Each brush on the pool robot is made of two halves on one line, and their inner ends need a bearing point in the middle. This piece hangs from the chassis between them.

Datum: the brushes' axis, at the robot's middle plane.

- The end collars of the two halves begin 5 mm to the left and right of the plane.
- Both halves turn on a grooved steel pin, 6 mm across and 40 mm long, that this piece holds fast.
- The chassis offers two bosses, 7.8 mm across, whose faces lie 36 mm above the axis, 19 mm ahead and 19 mm behind. Each takes a 3.5 mm thread-forming screw from below.
- The pool floor is 37 mm below the axis.

If both halves jam, they push the pin forward or back with about 80 N. It works under water, with sand. We need 60,000 a year.

With 10 mm between the collars, the support is 9.2 mm thick and leaves 0.4 mm on each side. It is moulded in glass-filled polypropylene, which is stiff and unaffected by pool water.

The pin is pressed into a 6 mm hole in a 12 mm boss, and its grooves bite into the plastic.

The body is a 2.6 mm web with a 2.2 mm rim all round, which keeps the walls even for moulding. It narrows to 18.2 mm just under the foot, where the load stresses it most: 80 N × 29.5 mm = 2,360 N mm over 350 mm³ is about 7 MPa.

The foot is 49 mm long and 3.5 mm thick, with a screw at each end. Over their 38 mm pitch the same push loads a screw with 80 × 36/38 = 76 N.

The foot, not the body, is the weak spot. If its underside met the body in sharp corners, 76 N × 10.7 mm = 813 N mm over 9.2 × 3.5²/6 = 18.8 mm³ would be about 43 MPa there, and the plastic breaks at roughly 80 MPa. A sharp corner can double that stress, so a jam could crack it. Both corners therefore have a 3 mm radius. As the body's sides lean, the radius runs out 3.8 mm along the foot. There 76 × 6.9/18.8 leaves 28 MPa, and the screw heads stay clear of it.

Below the axis the plate is rounded to 13 mm, so 24 mm stays free above the floor for dirt to pass.

The model, in FreeCAD:

```python
"""Brush support."""

import math
import FreeCAD as App
import Part
from FreeCAD import Vector

Y = Vector(0, 1, 0)
Z = Vector(0, 0, 1)
DRAFT = 0.6
MEDIUM = 3.5
PULLEY_R = 37
BRUSH_R = PULLEY_R
AXLE_D = 6
SUPPORT_Z, SUPPORT_SCREW = 73, 19


def tan(degrees):
    return math.tan(math.radians(degrees))


def inset(points, by):
    """The corners of an anticlockwise outline, moved inward."""
    p, out = [Vector(x, y, 0) for x, y in points], []
    for i, q in enumerate(p):
        a = Z.cross((q - p[i - 1]).normalize())
        b = Z.cross((p[(i + 1) % len(p)] - q).normalize())
        q = q + (a + b) * (by / (1 + a.dot(b)))
        out.append((q.x, q.y))
    return out


def outline(points, r, z):
    """A closed wire through corners at a height, rounded by r: one radius for each corner."""
    p, ends, edges = [Vector(x, y, z) for x, y in points], [], []
    for i, (q, radius) in enumerate(zip(p, r)):
        if not radius:
            ends.append([q])
            continue
        a, b = (p[i - 1] - q).normalize(), (p[(i + 1) % len(p)] - q).normalize()
        half = a.getAngle(b) / 2
        ends.append([
            q + a * (radius / math.tan(half)),
            q + (a + b).normalize() * (radius / math.sin(half) - radius),
            q + b * (radius / math.tan(half)),
        ])
    for this, after in zip(ends, ends[1:] + ends[:1]):
        if len(this) > 1:
            edges.append(Part.Arc(*this).toShape())
        edges.append(Part.LineSegment(this[-1], after[0]).toShape())
    return Part.Wire(edges)


def slab(z, points, length, draft, r):
    """An anticlockwise outline drawn up or down from a height; it narrows by the draft."""
    by = abs(length) * tan(draft)
    far = [v and v - by for v in r]
    return Part.makeLoft([outline(points, r, z), outline(inset(points, by), far, z + length)], True, True)


def peg(at, way, d, length, draft=0):
    """A round pin or hole from a point along a direction; it narrows by the draft."""
    if draft:
        return Part.makeCone(d / 2, d / 2 - length * tan(draft), length, at, way)
    return Part.makeCylinder(d / 2, length, at, way)


def clearance(at, way, screw, depth):
    return peg(at, way, screw + 0.4, depth)


def make_support():
    """The support between two brush halves, about their axis; +y is up."""
    top, half = SUPPORT_Z - BRUSH_R, 4.6
    plate = [(-13, -13), (13, -13), (13, 12), (8, top - 2), (-8, top - 2), (-13, 12)]
    # plate and foot in one outline, with a 3 mm radius in the corners between them, where a jam bends the foot
    right, radii = [(13, -13), (13, 12), (8.34, top - 3.5), (SUPPORT_SCREW + 5.5, top - 3.5), (SUPPORT_SCREW + 5.5, top)], [12.9, 8, 3, 0, 0]
    edge = right + [(-x, y) for x, y in right[::-1]]
    parts = []
    for way in (1, -1):
        tee = slab(0, edge, way * half, DRAFT, radii + radii[::-1])
        pocket = slab(way * 1.3, inset(plate, 2.2), way * half, -DRAFT, [10.7, 10.7, 6, 1, 1, 6])
        parts += [tee.cut(pocket), peg(Vector(0, 0, 0), Z * way, 12, half, DRAFT)]
    support = parts[0].multiFuse(parts[1:]).removeSplitter()
    return support.cut([peg(Vector(0, 0, -half), Z, AXLE_D, 2 * half), *support_holes()])


def support_holes():
    return [clearance(Vector(k * SUPPORT_SCREW, SUPPORT_Z - BRUSH_R + 1, 0), Y * -1, MEDIUM, 6) for k in (-1, 1)]


result = make_support()
Part.show(result)
```
